This is a 150 kg robot's fixed foot. Datum: waist axis at the mounting face, y forward.

Below: eight M24 bolts at x ±325, y ±165 and ±235; 35 mm sleeves, 12 proud, at (325, 235) and (-325, -235). Top, z 240: gearbox flange 464, spigot 370, 24 M12 on 432, body 60 deep. A 40 mm stop pin, radius 290, down to z 246, must be caught 172° either side of front, at about 125 kN. The frame that turns above has a 500 mm skirt down to z 295. Just under it stands a zero mark plate, held behind the neck by two M5 at x -95 and -59, y -236, z 221. A zeroing gauge needs a 6 mm hole in the neck's side at (-233, 0), z 220.

Rear, y -540, z 121: connector plate 138 × 156 at x 193 (M5 at ±61, -66, +70), blank plate 172 × 148 at x 34 (M5 at ±76, ±64), and an entry for hoses. Inside, a 36 mm harness is clamped at y -345 and rises up the middle; an earth bar has M6 screws at x 240, y -358 and -462. A sheet lid covers the cables.

Overturning 27 kNm, twist 12 kNm. 1,500 a year.

A round gearbox on four separate feet, with a cable box behind, is a casting's job. It is ductile iron, sand-cast, then milled only on the four soles and the top seat.

The body is a bell that spreads from 410 mm, just under the neck's 466 mm rim, to 720 mm at the foot. Pockets from above leave radial ribs between neck and skirt, in place of solid iron. The feet are 52 mm thick under the bolts' washers. Overturning pulls each bolt with 27 / 0.4 / 4 = 17 kN.

The stop is a wedge-shaped lug behind the neck, tied to it by a web. It rises to z 297, so it overlaps the pin by 51 mm.

The cable box has 10 mm walls, 14 at the front where it backs the stop, and three windows: two for the plates and one left open for the hoses. A tunnel leads the harness from the box to the hollow middle. Raised bosses carry the clamp, the earth bar and the lid's screws.

The part in build123d (millimetres):

```python
"""Base."""

import math
from functools import cache
from typing import NamedTuple
from build123d import *

X, Y, Z, ORIGIN = Vector(1, 0, 0), Vector(0, 1, 0), Vector(0, 0, 1), Vector()
G_EIGHTH, G_QUARTER = 9.73, 13.16
PITCH = {3: 0.5, 4: 0.7, 5: 0.8, 6: 1, 8: 1.25, 10: 1.5, 12: 1.75, 16: 2, 20: 2.5, 24: 3, G_EIGHTH: 0.907, G_QUARTER: 1.337}  # ISO 261, ISO 228
CLEARANCE = {3: 3.4, 4: 4.5, 5: 5.5, 6: 6.6, 8: 9, 10: 11, 12: 13.5, 16: 17.5, 20: 22, 24: 26}  # ISO 273
CAP_HEAD = {3: (5.5, 2.5), 4: (7, 3), 5: (8.5, 4), 6: (10, 5), 8: (13, 6), 10: (16, 8), 12: (18, 10), 16: (24, 14)}  # ISO 4762: head, key
STOCK = 3  # machining allowance on iron castings
LEAD = 1  # lead-in chamfer


def point(axis, height, u=0, v=0):
    """The point at a height along X, Y or Z; u and v are its other two coordinates, in x, y, z order."""
    return Vector(height, u, v) if axis == X else Vector(u, height, v) if axis == Y else Vector(u, v, height)


def polar(radius, angle, centre=(0, 0)):
    return centre[0] + radius * math.cos(math.radians(angle)), centre[1] + radius * math.sin(math.radians(angle))


def ring(diameter, count, start=0, centre=(0, 0), skip=()):
    return [polar(diameter / 2, start + 360 * k / count, centre) for k in range(count) if k not in skip]


def grid(us, vs):
    return [(u, v) for u in us for v in vs]


def oblong(u0, u1, v0, v1, r):
    return [(u1 - r, v0 + r, r), (u1 - r, v1 - r, r), (u0 + r, v1 - r, r), (u0 + r, v0 + r, r)]


def centred(width, height, r, centre=(0, 0)):
    return oblong(centre[0] - width / 2, centre[0] + width / 2, centre[1] - height / 2, centre[1] + height / 2, r)


def grown(circles, by):
    return [(u, v, r + by) for u, v, r in circles]


def on(axis, height, spots=((0, 0),)):
    return [point(axis, height, *spot) for spot in spots]


class Holes(NamedTuple):
    """Like holes that open toward out. Kinds: drill, flat (counterbore, spot face), ream, tap."""
    at: list
    out: Vector
    d: float
    depth: float
    kind: str = "drill"


class Seat(NamedTuple):
    """A milled ring: its floor's middle, its two diameters, the height of the cut, and the wall that fits (bore, spigot); back and under are faced from behind, through the bore or round the rim; a groove lies in a bore."""
    name: str
    at: Vector
    out: Vector
    d: float
    inner: float
    high: float = STOCK
    wall: str = ""


class Rim(NamedTuple):
    """A milled joint face: a band of some width inside an outline."""
    name: str
    axis: Vector
    height: float
    out: Vector
    circles: list
    width: float
    high: float = STOCK


def bore(name, mouth, out, d, depth, stock=STOCK):
    return Seat(name, mouth - out * depth, out, d, d - 2 * stock - 2, depth, "bore")


class Screws(NamedTuple):
    """Like screws: where they cross the joint face, the way to their heads, and the thickness that they clamp."""
    at: list
    out: Vector
    size: int
    length: float
    grip: float

    def heads(self, above=0):
        return [p + self.out * (self.grip + above) for p in self.at]

    def clear(self):
        return Holes(self.heads(), self.out, CLEARANCE[self.size], self.grip + 1)

    def spot(self, depth, d=0):
        return Holes(self.heads(depth), self.out, d or CAP_HEAD[self.size][0] + 2, depth, "flat")

    def tapped(self, through=0):
        return Holes(self.at, self.out, self.size, (through or self.length - self.grip) + 2 * PITCH[self.size], "tap")

    def moved(self, place):
        return self._replace(at=[(place * Pos(p)).position for p in self.at], out=way(place, self.out))


def gauge_seat(at, out):
    """Each joint has one of these on both its links. The zeroing gauge drops into the two when the axis stands at zero."""
    return Holes([at], out, 6, 7, "ream")


def way(place, direction):
    return (place * Pos(direction)).position - place.position


def facing(at, out, across=None):
    """The place whose z points along out and whose x points across."""
    return Plane(origin=at, x_dir=across, z_dir=out).location


class Reducer(NamedTuple):
    """A cycloidal reducer with its main bearings and seal: the case's seating face at z = 0, the output face up."""
    flange_d: float
    flange: float
    spigot: float
    back: float
    nose_d: float
    output_d: float
    height: float
    core: float
    pilot: float
    input_d: float
    ratio: float


REDUCER_1 = Reducer(464, 35, 370, 60, 404, 380, 105, 310, 290, 130, 35)
CASE_PILOT = 15  # length of the spigot on the reducer's case
PAD = (130, 220, 30)
PAD_AT = (325, 235)
PAD_BOLTS = Screws(on(Z, PAD[2], [(0, -70), (0, 0)]), Z, 24, 100, 56)
SLEEVE = (35, 25, 24)  # outside, bore, twice the height that stands proud
NECK_TOP = 240
BASE_BELL = [(360, 8), (357, 108, 12), (250, 152, 30), (205, 178, 12), (205, 196, 5), (233, 203, 3), (232, NECK_TOP + STOCK), (182, NECK_TOP + STOCK),
             (182, 168, 20), (236, 138, 14), (239, 76, 10), (343, 76, 10), (346, 8)]
BASE_POCKET, POCKET_FLOOR = [(322, -24, 13), (322, 24, 13), (268, 16, 12), (268, -16, 12)], 88
POCKET_ANGLES = [-45, -9, 9, *range(45, 136, 18), 171, 189, 225]
SHORT_POCKET, SHORT_POCKET_ANGLES = [(290, -19, 13), (290, 19, 13), *BASE_POCKET[2:]], (-27, 27, 153, 207)  # beside the bolts
BASE_FOOT, FOOT_TOP = [(346, 145, 20), (346, 315, 20), (215, 315, 20), (215, 290, 20), (305, 145, 20)], 54
BASE_SOLE = oblong(288, 362, 132, 268, 16)
BOLT_RECESS = oblong(291, 420, 128, 360, 34)
RECESS_WALL = [(326, 127, 12), (283, 190, 12), (288, 136, 12)]
TOE_HOLES = Holes(on(Z, FOOT_TOP, grid((-336, 336), (-316, -288, 288, 316))), Z, 11, FOOT_TOP - 6)
BASE_BOLTS = Screws(on(Z, 0, grid((-PAD_AT[0], PAD_AT[0]), [s * (PAD_AT[1] + p.Y) for s in (-1, 1) for p in PAD_BOLTS.at])), Z, 24, 100, 52)
SLEEVE_SEATS = Holes(on(Z, 0, [PAD_AT, (-PAD_AT[0], -PAD_AT[1])]), -Z, SLEEVE[0], SLEEVE[2] / 2 + 1, "flat")
BOX_HALF, BOX_REAR, BOX_FRONT, BOX_BOTTOM, BOX_TOP, BOX_WALL = 283, -540, -290, 35, 202, 10
BOX = [(BOX_HALF - 20, BOX_REAR + 20, 20), (BOX_HALF - 60, BOX_FRONT - 60, 60), (60 - BOX_HALF, BOX_FRONT - 60, 60), (20 - BOX_HALF, BOX_REAR + 20, 20)]
BOX_ROOM = [(u, v - 4 * (v > BOX_REAR + r), r - BOX_WALL) for u, v, r in BOX]  # the front wall, which backs the stop, is thicker
BOX_WINDOWS = [oblong(-242, -70, 54, 188, 8), oblong(-34, 102, 66, 176, 8), oblong(138, 256, 66, 182, 8)]
TUNNEL = oblong(-70, 70, BOX_BOTTOM + BOX_WALL, 128, 16)
STOP_TOP = 297
STOP_LUG, STOP_WEB = [(28, -318, 6), (6, -268, 6), (-6, -268, 6), (-28, -318, 6)], oblong(-22, 22, -312, -215, 8)  # a wedge, tied to the neck
SHEET = 3
BASE_COVER_SCREWS = Screws(on(Z, BOX_TOP, grid((7 - BOX_HALF, BOX_HALF - 7), (-505, -360))), Z, 6, 12, SHEET)
COVER_BOSS_D = 20
BLANK_AT = facing(Vector(34, BOX_REAR, 121), -Y, X)
BLANK_SCREWS = Screws(on(Z, 0, grid((-76, 76), (-64, 64))), Z, 5, 12, SHEET)
SOCKET_THICKNESS = 5
SOCKET_AT = facing(Vector(193, BOX_REAR, 121), -Y, X)
SOCKET_PLATE_SCREWS = Screws(on(Z, 0, grid((-61, 61), (-66, 70))), Z, 5, 12, SOCKET_THICKNESS)
EARTH_BAR = (120, 14, 10)
EARTH_BAR_AT = facing(Vector(240, -410, 56), Z, Y)
EARTH_WASHER = (6.4, 11, 0.7)  # its teeth bite into the iron under the bar
EARTH_SCREWS, EARTH_BOSS = Screws(on(Z, 0, grid((-52, 52), (0,))), Z, 6, 20, EARTH_WASHER[2] + EARTH_BAR[2]).moved(EARTH_BAR_AT), 24
MARK_PLATE, MARK_AT = (76, 112, 5), facing(Vector(-77, -236, 292), -Y, X)  # its notched edge stands just under the frame's skirt
MARK_DROP = 71
MARK_PAD, MARK_PAD_DEPTH = centred(60, 30, 5, (0, -MARK_DROP)), 34  # on the neck
MARK_SCREWS = Screws(on(Z, 0, grid((-18, 18), (-MARK_DROP,))), Z, 5, 12, MARK_PLATE[2])
REDUCER_1_AT = Pos(0, 0, NECK_TOP)
CASE_1_SCREWS = Screws(on(Z, 0, ring(432, 24, 7.5)), Z, 12, 55, REDUCER_1.flange)


class Clamp(NamedTuple):
    """A rubber-lined block clamp: foot on z = 0, the cable along x. A tapped one is screwed from outside, through the wall."""
    bore: float
    centre: float
    tapped: bool = False

    def size(self):
        return 40 if self.bore > 30 else 30 if self.bore > 22 else 20

    def height(self):
        return self.centre + self.size() / 2 + 5

    def screws(self):
        spots = on(Z, 0, grid((0,), (-self.size() / 2 - 7, self.size() / 2 + 7)))
        return Screws(spots, -Z, 6, 30, 18) if self.tapped else Screws(spots, Z, 6, 5 * math.ceil((self.height() + 6) / 5), self.height())


TRUNK_CLAMP = Clamp(36, 28)
BASE_CLAMP_AT = facing(Vector(0, -345, 54), Z, Y)
CUT = Mode.SUBTRACT


def outline(circles, axis=Z, height=0):
    """The face inside the circles and their tangents."""
    normals = [math.atan2(b[1] - a[1], b[0] - a[0]) - math.acos((a[2] - b[2]) / math.dist(a[:2], b[:2])) for a, b in zip(circles, circles[1:] + circles[:1])]
    rim = lambda c, angle: point(axis, height, c[0] + c[2] * math.cos(angle), c[1] + c[2] * math.sin(angle))
    edges = []
    for k, circle in enumerate(circles):
        start, end = normals[k - 1], normals[k]
        sweep = (end - start) % math.tau - (math.tau if circle[2] < 0 else 0)
        edges += [Edge.make_three_point_arc(rim(circle, start), rim(circle, start + sweep / 2), rim(circle, end)), Edge.make_line(rim(circle, end), rim(circles[(k + 1) % len(circles)], end))]
    return Face(Wire(edges))


def polygon(corners):
    """The face inside corners (u, v) or (u, v, fillet)."""
    face = Face(Wire.make_polygon([corner[:2] for corner in corners]))
    for corner in corners:
        if len(corner) == 3:
            face = face.fillet_2d(corner[2], [face.vertices().sort_by_distance((*corner[:2], 0))[0]])
    return face


def revolved(profile, axis=Z, spot=(0, 0), mode=Mode.ADD):
    centre, across = point(axis, 0, *spot), Z if axis != Z else Y
    revolve(Plane(centre, across, across.cross(axis)) * polygon(profile), Axis(centre, axis), mode=mode)


def extruded(circles, axis, start, end, draft=0, edge=0, both=False, place=Location(), mode=Mode.ADD):
    """The outline from start to end, narrowing by the draft, with the far edge (or both) rounded."""
    face, along = outline(circles, axis, start), axis * (end - start)
    if draft:
        solid = Solid.make_loft([face.outer_wire(), outline(grown(circles, -along.length * math.tan(math.radians(draft))), axis, end).outer_wire()], ruled=True)
    else:
        solid = Solid.extrude(face, along)
    if edge:
        ends = solid.edges().group_by(Axis(ORIGIN, along))
        solid = solid.fillet(edge, ends[-1] + ends[0] if both else ends[-1])
    add(place * solid, mode=mode)


def boss(d, axis, start, end, spot=(0, 0), edge=0, mode=Mode.ADD):
    revolved([(0, start), (d / 2, start), (d / 2, end, edge) if edge else (d / 2, end), (0, end)], axis, spot, mode)


def pilot_hole(holes):
    """The drill that goes first: its diameter, and its depth to the shoulder."""
    if holes.kind == "tap":
        return round(holes.d - PITCH[holes.d] + 0.01, 1), holes.depth + 2 * PITCH[holes.d]
    return (holes.d - 0.3, holes.depth + 0.2) if holes.kind == "ream" else (holes.d, holes.depth)


def drilled(*patterns):
    tools = []
    for holes in patterns:
        d, depth = pilot_hole(holes)
        wide = [(holes.d / 2, 0), (holes.d / 2, -holes.depth), (d / 2, -holes.depth)] if d < holes.d else [(d / 2, 0)]
        tip = depth + (0 if holes.kind == "flat" else 0.3 * d)
        tool = Solid.revolve(Plane.XZ * polygon([(0, 0), *wide, (d / 2, -depth), (0, -tip)]), 360, Axis.Z)
        tools += [facing(p, holes.out) * tool for p in holes.at]
    if tools:
        add(tools, mode=CUT)


def seat_profile(seat):
    """What the mill takes for a seat, with the lead-in of a bore."""
    r, inner = seat.d / 2, max(seat.inner, 0) / 2
    mouth = [(r, seat.high - LEAD), (r + LEAD, seat.high)] if seat.wall == "bore" else [(r, seat.high)]
    return [(inner, 0), (r, 0), *mouth, (inner, seat.high)]


def milled(*cuts):
    add([Solid.extrude(outline(grown(cut.circles, 3), cut.axis, cut.height), cut.out * cut.high) if isinstance(cut, Rim)
         else facing(cut.at, cut.out) * Solid.revolve(Plane.XZ * polygon(seat_profile(cut)), 360, Axis.Z) for cut in cuts], mode=CUT)


def quarters(circles):
    """The outline and its mirror images about both axes."""
    return [[(sx * u, sy * v, r) for u, v, r in circles][::sx * sy] for sx in (-1, 1) for sy in (-1, 1)]


def case_seat(name, reducer, place):
    out = way(place, Z)
    return [Seat(f"{name} face", place.position, out, reducer.flange_d + 8, reducer.spigot - 8), bore(f"{name} bore", place.position, out, reducer.spigot, CASE_PILOT + 2)]


def clamp_pad(clamp, place, depth):
    extruded(centred(36, clamp.size() + 34, 8), Z, 0, -depth, edge=3 * clamp.tapped, place=place)


def clamp_holes(clamp, place):
    screws = clamp.screws().moved(place)
    return [screws.spot(6), screws.clear()] if clamp.tapped else [screws.tapped()]


@cache
def base_casting():
    with BuildPart() as base:
        revolved(BASE_BELL)
        for pocket, angles in ((BASE_POCKET, POCKET_ANGLES), (SHORT_POCKET, SHORT_POCKET_ANGLES)):
            extruded(grown(pocket, 4), Z, 160, POCKET_FLOOR, draft=4, edge=7, place=[Rot(0, 0, angle) for angle in angles], mode=CUT)
        for wall in quarters(RECESS_WALL):
            extruded(wall, Z, 10, POCKET_FLOOR - 4)
        for recess in quarters(BOLT_RECESS):
            extruded(recess, Z, FOOT_TOP, 170, draft=-2, mode=CUT)
        for foot, sole in zip(quarters(BASE_FOOT), quarters(BASE_SOLE)):
            extruded(foot, Z, 8, FOOT_TOP, draft=2, edge=5)
            extruded(sole, Z, 8, -STOCK, draft=5)
        extruded(BOX, Z, BOX_TOP, BOX_BOTTOM, edge=6)
        extruded(grown(TUNNEL, BOX_WALL - 1), Y, BOX_FRONT - 5, -222)
        extruded(BOX_ROOM, Z, BOX_TOP + 10, BOX_BOTTOM + BOX_WALL, edge=4, mode=CUT)
        extruded(TUNNEL, Y, BOX_FRONT - 25, -200, mode=CUT)
        for window in BOX_WINDOWS:
            extruded(window, Y, BOX_REAR - 1, BOX_REAR + BOX_WALL + 1, mode=CUT)
        extruded(STOP_WEB, Z, NECK_TOP - 1, 142, edge=5, both=True)
        extruded(STOP_LUG, Z, 135, STOP_TOP, edge=4, both=True)
        extruded(MARK_PAD, Z, 0, -MARK_PAD_DEPTH, place=MARK_AT)
        clamp_pad(TRUNK_CLAMP, BASE_CLAMP_AT, 24)
        for p in EARTH_SCREWS.at:
            boss(EARTH_BOSS, Z, BOX_BOTTOM + STOCK, p.Z + 2, (p.X, p.Y))
        for p in BASE_COVER_SCREWS.at:
            boss(COVER_BOSS_D, Z, BOX_TOP, BOX_TOP - COVER_BOSS_D, (math.copysign(BOX_HALF - BOX_WALL - 1, p.X), p.Y), edge=4)
    return base.part


BASE_SOLES = [Rim("sole", Z, 0, -Z, sole, 40) for sole in quarters(BASE_SOLE)]
BASE_TOP = case_seat("reducer 1", REDUCER_1, REDUCER_1_AT)
BASE_HOLES = [BASE_BOLTS.spot(3, 48), Holes(BASE_BOLTS.at, -Z, CLEARANCE[BASE_BOLTS.size], FOOT_TOP + 1, "flat"), SLEEVE_SEATS, CASE_1_SCREWS.moved(REDUCER_1_AT).tapped(), MARK_SCREWS.moved(MARK_AT).tapped(), BASE_COVER_SCREWS.tapped(),
              gauge_seat(Vector(-233, 0, 220), -X),
              BLANK_SCREWS.moved(BLANK_AT).tapped(BOX_WALL), SOCKET_PLATE_SCREWS.moved(SOCKET_AT).tapped(BOX_WALL), *clamp_holes(TRUNK_CLAMP, BASE_CLAMP_AT), EARTH_SCREWS._replace(grip=0).spot(2, EARTH_BOSS + 2), EARTH_SCREWS.tapped()]

with BuildPart() as base:
    add(base_casting())
    milled(*BASE_SOLES, *BASE_TOP)
    drilled(TOE_HOLES, *BASE_HOLES)

result = base.part
```
